- Joins one supply lead of a servo motor to two pairs of coils.
- Datum: motor axis; angles count from the tooth at 0°.
- It lies in a plastic groove, 3.4 mm wide, centred on radius 70.55, with walls 1.9 mm high. The next phase lies in a groove at radius 64.55 and must stay behind its wall.
- Coil ends: 1.6 mm bare copper wire, rising through the groove's floor at 90° and 240°.
- The supply lead, 3.3 mm² of copper, arrives from behind at about 66°.
- Current: 19.4 A continuous, 58.2 A for seconds, shared equally by the two coil ends.
- Varnished and baked with the winding.
- 10,000 pieces a year.

A curved conductor this narrow would waste most of a sheet if blanked from it. Flat copper wire, punched and bent on edge, wastes almost nothing.

The section is 3.2 × 1.3 mm, or 4.16 mm². Between the lead and the first coil end it carries 19.4 / 4.16 = 4.7 A/mm²; after that only half. The width leaves 0.2 mm of play in the groove, and the thickness keeps the copper 0.6 mm below the walls that part it from the next phase.

The bar runs from 60° to 246°. That takes in the lead's joint at 66° and leaves 6°, or 7 mm, beyond the last coil end. Two 1.7 mm holes take the coil ends, which are soldered in. Beside a hole 1.95 mm² of copper remains, and the 9.7 A that passes the first one makes 5 A/mm² there.

The part in FreeCAD (millimetres):

```python
"""Phase bar W."""

import math

import FreeCAD as App
import Part
from FreeCAD import Vector

YOKE_FACE = 72.5
FILM_T = 0.25
SKIRT_T = 0.8
SKIRT_PLAY = 0.1
WIRE_D = 1.6
COIL_INSET = FILM_T + SKIRT_PLAY + SKIRT_T
COIL_OUTER = YOKE_FACE - COIL_INSET
RING_RIB = 2.6
BAR_W, BAR_T, BAR_PLAY, BAR_HOLE = 3.2, 1.3, 0.2, 1.7
BAR_R = {name: COIL_OUTER - WIRE_D / 2 - k * (BAR_W + BAR_PLAY + RING_RIB) for name, k in (("N", 3), ("U", 2), ("V", 1), ("W", 0))}
BAR_TEETH = {"U": (0, 210), "V": (-30, 120), "W": (90, 240), "N": (30, 60, 150, 180, 270, 300)}
BAR_SPAN = {"U": (-6, 216), "V": (-36, 126), "W": (60, 246), "N": (24, 306)}


def polar(r, angle):
    return r * math.cos(math.radians(angle)), r * math.sin(math.radians(angle))


def bar_holes(name):
    return [polar(BAR_R[name], angle) for angle in BAR_TEETH[name]]


name = "W"

first, last = BAR_SPAN[name]
r_in, r_out = BAR_R[name] - BAR_W / 2, BAR_R[name] + BAR_W / 2
profile = Part.Face(Part.makePolygon([
    Vector(r_in, 0, 0),
    Vector(r_out, 0, 0),
    Vector(r_out, 0, BAR_T),
    Vector(r_in, 0, BAR_T),
    Vector(r_in, 0, 0),
]))
profile.rotate(Vector(0, 0, 0), Vector(0, 0, 1), first)
bar = profile.revolve(Vector(0, 0, 0), Vector(0, 0, 1), last - first)
for x, y in bar_holes(name):
    bar = bar.cut(Part.makeCylinder(BAR_HOLE / 2, BAR_T + 2, Vector(x, y, -1)))

result = bar
Part.show(result)
```
